- Ends the closing stroke of a pair of hedge shears, and limits their opening.
- Sits in an oval hole, 9 × 7 mm, through the soft steel neck of the lower blade, 4.5 mm thick. The hole's centre is the datum.
- The pivot lies 24.5 mm ahead of it and 21.6 mm to the side.
- Shut, the upper blade's straight back must stop 6 mm from the datum, on the pivot's side. The hole's long axis is at 45° to that back and runs toward the pivot, to within 4°.
- The back is 4.5 mm thick and bears up to 3.9 mm above the neck.
- Open, the same back, 16 mm from the pivot, swings round to the stud. At least 80° of opening is needed.
- Load: 2,800 N on the stopping face, repeatedly. It must not turn or loosen.
- The stopping face is filed at assembly and after sharpenings.
- Outdoors, oiled. 20,000 a year.

I rivet the stud in place, and its stopping face is filed later, so it must be soft: C10C steel, cold headed with its oval shank and then trimmed to leave the flat.

The head is 14 mm across with the flat 6 mm from the centre, which makes the flat 7.2 mm long. Over 3.9 mm of height, 2,800 N gives 100 MPa. A 13 mm head would leave a flat of only 5 mm and 144 MPa. At 5 mm high, the head stands just above the blade it stops.

The rest of the rim stays round. The upper blade's back meets it at 94° of opening, so one piece limits both ends of the stroke.

The oval shank keeps the flat facing the blade. It is made 0.1 mm under the hole so that it drops in, and riveting swells it tight. The tail spreads to 11 mm across and 2 mm high behind the neck.

CAD program (FreeCAD, mm):

```python
"""Stop stud. As riveted over; with tail, the blank, whose shank stands out so far."""

import FreeCAD as App
import Part
from FreeCAD import Vector

BLADE_T = 4.5
STUD_D, STUD_H, STUD_R, STUD_FLAT = 14, 5, 0.8, 6
OVAL_L, OVAL_W, OVAL_ANGLE = 9, 7, 45  # an oval shank keeps the flat facing the blade; its hole lies along the neck and has no corner to notch it
STUD_PLAY = 0.1  # until riveting swells the shank into the hole
STUD_TAIL_D, STUD_TAIL_H, STUD_TAIL_R = 11, 2, 1.5  # riveted over
tail = None

stud = Part.makeCylinder(STUD_D / 2, STUD_H)
stud = stud.makeFillet(STUD_R, [e for e in stud.Edges if e.CenterOfMass.z > STUD_H - 0.01])
stud = stud.cut(
    Part.makeBox(2 * STUD_D, STUD_D, 4 * STUD_H, Vector(-STUD_D, STUD_FLAT, -2 * STUD_H))
)

play = STUD_PLAY if tail else 0
r = (OVAL_W - play) / 2
x = (OVAL_L - play) / 2 - r
shank_h = BLADE_T + (tail or 0)
oval = Part.Wire([
    Part.LineSegment(Vector(-x, -r, 0), Vector(x, -r, 0)).toShape(),
    Part.Arc(Vector(x, -r, 0), Vector(x + r, 0, 0), Vector(x, r, 0)).toShape(),
    Part.LineSegment(Vector(x, r, 0), Vector(-x, r, 0)).toShape(),
    Part.Arc(Vector(-x, r, 0), Vector(-x - r, 0, 0), Vector(-x, -r, 0)).toShape(),
])
shank = Part.Face(oval).extrude(Vector(0, 0, shank_h))
shank.Placement = App.Placement(
    Vector(0, 0, -shank_h), App.Rotation(Vector(0, 0, 1), -OVAL_ANGLE)
)
stud = stud.fuse(shank)

if not tail:
    bottom = -BLADE_T - STUD_TAIL_H
    head = Part.makeCylinder(STUD_TAIL_D / 2, STUD_TAIL_H, Vector(0, 0, bottom))
    head = head.makeFillet(
        STUD_TAIL_R, [e for e in head.Edges if e.CenterOfMass.z < bottom + 0.01]
    )
    stud = stud.fuse(head)

result = stud.removeSplitter()
Part.show(result)
```
